Two openings, left and right, expose the wrist drive and the cables in a robot's forearm. Make one cover that fits either side when turned half round the forearm's axis.

Datum: wrist centre; x toward the tool, z up, y outward.
- Casting rim at y = 51; a gasket holds the cover's edge at y = 52.
- Outline: a band round radius 5 at (-229, ±43), radius 40 at (-110, ±8) and radius 41.5 at (0, 0).
- M4 threads: (-226, ±40.5), (-111, ±40.5), (0, ±36) and (36, 0).
- Belt pulleys turn at (0, 0) and (-115, 0), within 15 mm of those centres, and reach y = 61.8.
- Users push light clips in at (-15, ±23). No water may enter there.

It works in steam, among bottles. 3,000 a year.

The belt sets the depth. A raised panel over it stands at y = 65, and its 2.5 mm wall leaves the inside at 62.5, just 0.7 mm over the pulleys. The rim round it is only 5.5 mm high and ramps up to the panel toward the square end, where two notches keep the last screws reachable.

The outline and the seven screws are symmetrical, so one ABS mould serves both sides. Draft is 3° on the rim and 20° on the panel.

The screw floors are 3 mm thick. A button head 2.2 high then ends 0.3 below the 5.5 mm rim. Steel sleeves in the 5.42 mm holes stand on the casting and bear the screws.

The two clip holes are blind: 9.5 mm deep, in bosses that reach 11 mm below the panel's face, so no water gets through.

The part in FreeCAD (millimetres):

```python
"""Forearm cover."""

import FreeCAD as App
import Part
from FreeCAD import Vector
from math import acos, atan2, cos, degrees, dist, radians, sin, tan

FORE_LENGTH = 335
DRAFT = 1.2
COVER_WALL = 2.5
GASKET = 1
WAYS = {"+X": Vector(1, 0, 0), "-X": Vector(-1, 0, 0), "+Y": Vector(0, 1, 0), "-Y": Vector(0, -1, 0), "+Z": Vector(0, 0, 1), "-Z": Vector(0, 0, -1)}


def spot(face, u=0, v=0):
    """The point at (u, v) on a face."""
    way, level = face
    return {"X": Vector(level, u, v), "Y": Vector(u, level, v), "Z": Vector(u, v, level)}[way[1]]


def lifted(face, by):
    """The face that lies so much further out."""
    return face[0], face[1] + (by if face[0][0] == "+" else -by)


def polar(r, angle, centre=(0, 0)):
    return centre[0] + r * cos(radians(angle)), centre[1] + r * sin(radians(angle))


def paired(places):
    """Places, and their twins across the first axis."""
    return [*places, *[(u, -v, *rest) for u, v, *rest in reversed(places) if v]]


def inset(circles, by):
    return [(u, v, r - by) for u, v, r in circles]


def wrap(circles):
    """Start, middle and end of each arc of a band drawn anticlockwise round circles."""
    normals = [degrees(atan2(b[1] - a[1], b[0] - a[0]) - acos((a[2] - b[2]) / dist(a[:2], b[:2]))) for a, b in zip(circles, [*circles[1:], circles[0]])]
    arcs = []
    for k, (u, v, r) in enumerate(circles):
        sweep = (normals[k] - normals[k - 1]) % 360
        arcs.append([polar(r, normals[k - 1] + sweep * part, (u, v)) for part in (0, 0.5, 1)])
    return arcs


def outline(face, circles):
    """That band as a wire on a face."""
    arcs = [[spot(face, *p) for p in arc] for arc in wrap(circles)]
    edges = []
    for arc, after in zip(arcs, [*arcs[1:], arcs[0]]):
        edges += [Part.Arc(*arc).toShape(), Part.LineSegment(arc[2], after[0]).toShape()]
    return Part.Wire(edges)


def pad(face, circles, height, taper=0, edge=0):
    """An outline raised from a face, with draft, and a radius round its top."""
    base = outline(face, circles)
    if not taper:
        return Part.Face(base).extrude(WAYS[face[0]] * height)
    top = lifted(face, height)
    solid = Part.makeLoft([base, outline(top, inset(circles, height * tan(radians(taper))))], True, True)
    if edge:
        axis = "XYZ".index(face[0][1])
        solid = solid.makeFillet(edge, [e for e in solid.Edges if abs(e.CenterOfMass[axis] - top[1]) < 1e-5])
    return solid


def rod(face, place, d, length, d_end=None):
    """A round or tapered bar that stands on a face; a negative length goes into it."""
    at, way = spot(face, *place), WAYS[face[0]] * (1 if length > 0 else -1)
    if d_end:
        return Part.makeCone(d / 2, d_end / 2, abs(length), at, way)
    return Part.makeCylinder(d / 2, abs(length), at, way)


def rods(face, places, d, length, d_end=None):
    return [rod(face, place, d, length, d_end) for place in places]


ELBOW_FRONT = ("+X", 100)
FORE_END = ("-X", ELBOW_FRONT[1] + 1 - FORE_LENGTH)
FORE_RIM = 51
FORE_OUTLINE = paired([(FORE_END[1] + 5, -43, 5), (-110, -8, 40), (0, 0, 41.5)])
FORE_SCREWS = paired([(-226, -40.5), (-111, -40.5), (0, -36), (36, 0)])
FORE_PANEL, FORE_HOLES = 13, [(-15, 23), (-15, -23)]
POCKET_D, COVER_SEAT = 9, 3
LIMITER_HOLE = 5.42
COVER_RIM = ("+Y", FORE_RIM + GASKET)
# Each screw, and the place that its well opens away from
COVER_SCREWS = [(p, (min(p[0] + 9 * (p[0] < -200), 0), 0 if p[0] > -200 else p[1] * 0.8)) for p in FORE_SCREWS]


def pocket(face, place, toward, grown=0, height=40):
    """The well that a cover screw sits in; it opens sideways, away from the place toward."""
    r = POCKET_D / 2 + grown
    way = degrees(atan2(place[1] - toward[1], place[0] - toward[0]))
    return pad(face, [(*place, r), (*polar(18, way, place), r + 1)], height, -DRAFT)


def fore_cover_form(wall):
    """A flat rim and a raised panel; toward the square end the rim ramps up to the panel, and is notched for the last two screws."""
    rim, high = COVER_RIM, FORE_PANEL - wall
    ramp = [(-166, rim[1] + 45.5, 40 + wall), (80, rim[1] + 45.5, 40 + wall), (-235, rim[1] + 66, 40 + wall)]
    body = pad(rim, inset(FORE_OUTLINE, wall), high, 3).cut(pad(("+Z", -60), ramp, 120))
    for x, z in FORE_SCREWS[::6]:
        notch = [(x - 2, z, 6), (x + 12, z * 1.25, 5), (x - 20, z * 1.1, 8)][::1 if z > 0 else -1]
        body = body.cut(pad(lifted(rim, 5.5 - wall), inset(notch, -0.6 * wall), 12, -35))
    panel = pad(rim, inset(paired([(-190, -14, 23), (0, 0, 34.5)]), 1.05 * wall), high, 20, 3.5 - wall)
    return body.fuse(panel).removeSplitter()


def cover_outside():
    """A cover's outer body, with the wells for its screws."""
    return fore_cover_form(0).cut([pocket(lifted(COVER_RIM, COVER_SEAT), place, toward) for place, toward in COVER_SCREWS])


def cover_room():
    return fore_cover_form(COVER_WALL).cut([pocket(lifted(COVER_RIM, -2), place, toward, COVER_WALL - 0.6) for place, toward in COVER_SCREWS])


def cover_holes():
    return rods(COVER_RIM, FORE_SCREWS, LIMITER_HOLE, COVER_SEAT)


def clip_holes():
    """Blind holes in the forearm cover, for a light clip of the user's."""
    top = lifted(COVER_RIM, FORE_PANEL)
    return rods(top, FORE_HOLES, 3.2, -1, 2.3) + rods(lifted(top, -1), FORE_HOLES, 2.3, -8.5, 2.1)


def clip_bosses():
    return rods(lifted(COVER_RIM, FORE_PANEL - 2), FORE_HOLES, 5.8, -9, 5.4)


cover = cover_outside().cut(cover_room()).cut(cover_holes())
cover = cover.fuse(clip_bosses()).removeSplitter()
cover = cover.cut(clip_holes()).removeSplitter()

result = cover
Part.show(result)
```
